This part joins a drone's arm to its body and lets the arm fold 85° down; 600 a year, used outdoors. Measured from the fold axis (x outward, z up), the body's two 2 mm plates are 62 mm wide, have inner faces at z = 9 and 71, and end at x = -17.5; frame parts begin at x = -72. The arm brings a 43.8 mm wide knuckle on a 6 mm pin with a 60 mm shoulder, two bearing points 66 mm up at y = ±26, leads through a 34 mm bore at z = 50, and a heel that stops on rubber, 14 x 36 x 4 mm, from z = 10 up. A 58 mm wide latch turns on 4 mm pins at x = -11.7, z = 79.5; two 6 mm springs, 22.2 mm long, push it at x = -28, y = ±23.5, z = 81.2. In flight the arm rises 3° and its rotor lifts 121 N, 498 mm out.

Lift asks 121 x 0.498 = 60.3 N m of this joint. The arm's bearing points press on the outer face with 60.3 / 0.066 = 913 N, so that face leans back 3° and sets the arm's rise.

At the dowels, about 50 mm inward of the fold axis, the lift's moment is 121 x 0.548 = 66.3 N m. It leaves through the plates as 66.3 / 0.064 = 1036 N each. Two 4 mm dowels a plate, 47 mm apart, take it and fix the arm's direction; M4 screws clamp the plates. Dowels and screws sit in two 9 mm webs, with 38 mm between them for the leads.

The side outline is constant, so I saw 70 mm lengths from an extruded 6061 profile and mill the gaps between webs, lugs and latch ears. The lugs are 8 mm thick and 44 mm apart, which just takes the knuckle. A roof at z = 14 backs the rubber. Spring pockets 12 mm deep start the springs at z = 59, so they reach the latch at 81.2.

The part in build123d (millimetres):

```python
"""Hinge base."""

import math
from collections import namedtuple
from build123d import *

Y = (0, 1, 0)
Z = (0, 0, 1)
NEG_Z = (0, 0, -1)
SIDES = (-1, 1)
BASED = (Align.CENTER, Align.CENTER, Align.MIN)
PITCHES = {3: 0.5, 4: 0.7, 5: 0.8, 6: 1}  # ISO metric
PRESS = 0.02
Drilled = namedtuple("Drilled", "at way d depth kind", defaults=["plain"])


def turned(x, y, degrees):
    c, s = math.cos(math.radians(degrees)), math.sin(math.radians(degrees))
    return x * c - y * s, x * s + y * c


PLATE = 2
LOWER_Z = 587  # underside of the lower plate; this and PIVOT_Z are heights over the ground
FRAME_GAP = 62
FLOOR_Z = LOWER_Z + PLATE
UPPER_Z = FLOOR_Z + FRAME_GAP
PIVOT_Z = 580
DIHEDRAL = 3
HINGE_W = 70
HEAD_BACK, HEAD_LOW, HEAD_TOP = -17, LOWER_Z - PIVOT_Z, 82
WEB_END, WEB_IN, WEB_OUT = -70, 19, 28
WEB_LOW, WEB_TOP = FLOOR_Z - PIVOT_Z, UPPER_Z - PIVOT_Z
WEB_WINDOW = (-43, 39, 44, 36)  # centre and size
HEAD_WINDOW = (45, 38, 42)  # height of its centre, width, height
HEAD_RECESS, HEAD_RECESS_X = (43, 56, 30), -12  # likewise, and its floor
LUG_R, LUG_IN, LUG_OUT, LUG_ROOF = 7, 22, 30, 10
HINGE_CORNER = 3.5
BUFFER = (14, 36, 4)
PIN_D = 6
DOWEL = (4, 10)  # they set each arm's direction and carry its moment into the plates
LOWER_DOWELS, UPPER_DOWELS = ([(x, y * (WEB_IN + WEB_OUT) / 2) for y in SIDES] for x in (-45, -54))
LOWER_SCREWS = [(x, y * (WEB_IN + WEB_OUT) / 2) for x in (-62, -28) for y in SIDES]
UPPER_SCREWS = [(x, y * (WEB_IN + WEB_OUT) / 2) for x in (-62, -46) for y in SIDES]
SPRING_AT = [(-28, y * (WEB_IN + WEB_OUT) / 2) for y in SIDES]
SPRING_POCKET = 6.5
SPRING_SEAT = 12
LATCH_W = 58
LATCH_PIVOT = turned(-7.5, 80, DIHEDRAL)
LATCH_EAR = 5.3
LATCH_PIN = (4, 20)
LATCH_LIP, LATCH_ROOM = -6.5, LATCH_W + 0.6


def facing(point, way):
    return Location(Plane(origin=point, z_dir=way))


def drill(holes):
    """Cuts the holes in the piece that is being built; a blind thread has three pitches of core hole under it."""
    for hole in holes:
        with Locations(facing(hole.at, hole.way)):
            Cylinder(hole.d / 2, hole.depth, align=BASED, mode=Mode.SUBTRACT)
            if hole.kind == "tap":
                pitch = PITCHES[hole.d]
                Cylinder((hole.d - pitch) / 2, hole.depth + 3 * pitch, align=BASED, mode=Mode.SUBTRACT)


def block(x, y, z, mode=Mode.ADD):
    """A box between two values on each axis."""
    with Locations((sum(x) / 2, sum(y) / 2, sum(z) / 2)):
        Box(abs(x[1] - x[0]), abs(y[1] - y[0]), abs(z[1] - z[0]), mode=mode)


def about(size, middle=0):
    return middle - size / 2, middle + size / 2


def leaning(x, z):
    """A place on the arm's side of the hinge, as the hinge base sees it."""
    return turned(x, z, DIHEDRAL)


def hinge_base_section():
    with BuildSketch() as section:
        Polygon((WEB_END, WEB_LOW), (HEAD_BACK, WEB_LOW), (HEAD_BACK, HEAD_LOW), (-14, HEAD_LOW), turned(LUG_R, 0, 215), (0, 0), leaning(0, HEAD_TOP), leaning(-5, HEAD_TOP),
                (HEAD_BACK, LATCH_PIVOT[1]), (HEAD_BACK, WEB_TOP), (WEB_END, WEB_TOP), align=None)
        Circle(LUG_R)
        with Locations(LATCH_PIVOT):
            Circle(LATCH_EAR)
        with Locations(WEB_WINDOW[:2]):
            RectangleRounded(*WEB_WINDOW[2:], 6, mode=Mode.SUBTRACT)
    return section.sketch


HINGE_BASE_HOLES = [*(Drilled((x, y, WEB_LOW), Z, 4, 8, "tap") for x, y in LOWER_SCREWS), *(Drilled((x, y, WEB_TOP), NEG_Z, 4, 8, "tap") for x, y in UPPER_SCREWS),
                    *(Drilled((x, y, WEB_TOP), NEG_Z, SPRING_POCKET, SPRING_SEAT) for x, y in SPRING_AT), Drilled((0, -LUG_OUT, 0), Y, PIN_D, 2 * LUG_OUT, "ream"),
                    *(Drilled((LATCH_PIVOT[0], s * HINGE_W / 2, LATCH_PIVOT[1]), (0, -s, 0), LATCH_PIN[0] - PRESS, 7, "ream") for s in SIDES),
                    *(Drilled((x, y, WEB_LOW), Z, DOWEL[0] - PRESS, 14, "ream") for x, y in LOWER_DOWELS), *(Drilled((x, y, WEB_TOP), NEG_Z, DOWEL[0] - PRESS, 16, "ream") for x, y in UPPER_DOWELS),
                    *(Drilled((-9.5, s * HINGE_W / 2, z), (0, -s, 0), 6, 8) for s in SIDES for z in (20, 40, 60))]

with BuildPart() as base:
    extrude(Plane.XZ * hinge_base_section(), amount=HINGE_W / 2, both=True)
    for y in ((-HINGE_W, -WEB_OUT), (-WEB_IN, WEB_IN), (WEB_OUT, HINGE_W)):
        block((WEB_END, HEAD_BACK), y, (0, HEAD_TOP), Mode.SUBTRACT)
    block((HEAD_BACK, LATCH_LIP), about(LATCH_ROOM), (WEB_TOP, 2 * HEAD_TOP), Mode.SUBTRACT)  # room for the latch, behind the lip that it rests on
    for s in SIDES:
        block((LATCH_LIP, 0), (s * (LATCH_ROOM / 2 - 2 * HINGE_CORNER), s * LATCH_ROOM / 2), (WEB_TOP, 2 * HEAD_TOP), Mode.SUBTRACT)
    with BuildSketch(Plane.YZ.offset(HEAD_BACK)):
        with Locations((0, HEAD_WINDOW[0])):
            RectangleRounded(*HEAD_WINDOW[1:], 8)
        with Locations((0, LUG_ROOF + BUFFER[2] - 15)):
            RectangleRounded(2 * LUG_IN, 30, HINGE_CORNER)
        with Locations(*((s * (LUG_OUT + 10), LUG_ROOF - 15) for s in SIDES)):
            RectangleRounded(20, 30, HINGE_CORNER)
    extrude(amount=30, mode=Mode.SUBTRACT)
    with BuildSketch(Plane.YZ.offset(HEAD_RECESS_X)):
        with Locations((0, HEAD_RECESS[0])):
            RectangleRounded(*HEAD_RECESS[1:], 6)
    extrude(amount=-HEAD_RECESS_X, mode=Mode.SUBTRACT)
    drill(HINGE_BASE_HOLES)

result = base.part
```
